Closing piece at the end of a cart, under the end tube. Datum: the back of the end cover, and the cart's centre line.

- Bridges the open step between the cover and the end tube, whose outer face is 52 mm behind the datum. The tube's underside is level with the cover's top edge.
- Also closes the tops of two corner posts, folded from 8 mm plate. Their front faces lie on the datum from 870 mm out. Each turns the corner over a 40 mm bevel at 45°, and its outer side face is 1120 mm out.
- Carries a small tab for one cover screw, 90 mm off centre.
- Load: a person's foot, about 1 kN.
- Indoors; 120 a year.

A flat plate can close the step and both post tops at once, so this is one laser-cut piece of 8 mm S235, 2223 mm long and 72 mm wide.

The width comes from the step: 52 mm to the tube's face, and 20 mm more to lap under the tube for a weld. Between the posts the front edge comes right out to the cover. At each post it steps back by 8.5 mm and follows the bevel, so the plate drops inside the 8 mm post with 0.5 mm of play along the straight faces.

Under a foot at the front edge, 1 kN × 52 mm over a 100 mm strip gives about 49 MPa. The plate also leaves enough metal for the tab's weld. It has no holes and no bends.

CAD program (FreeCAD, mm):

```python
"""End ledge. It closes the step from the end band to the cover, and the tops of two posts; y = 0 is its outer edge."""

import FreeCAD as App
import Part
from FreeCAD import Vector

DECK_W = 2300
BAND_X = DECK_W / 2 - 30
POST_T = 8
POST_BEVEL = 40
POST_FRONT_END = 870
LEDGE_W = 72
LEDGE_T = 8
LEDGE_PLAY = 0.5


def mirrored(half):
    """A whole outline from its right half."""
    return [*half, *[(-x, y) for x, y in reversed(half)]]


x, bevel = BAND_X - POST_T - LEDGE_PLAY, POST_BEVEL - 2
back = POST_T + LEDGE_PLAY
half = [(POST_FRONT_END - LEDGE_PLAY, 0), (POST_FRONT_END - LEDGE_PLAY, back), (x - bevel, back), (x, back + bevel), (x, LEDGE_W)]
points = [Vector(px, py, 0) for px, py in mirrored(half)]
outline = Part.makePolygon(points + points[:1])

result = Part.Face(outline).extrude(Vector(0, 0, LEDGE_T))
Part.show(result)
```
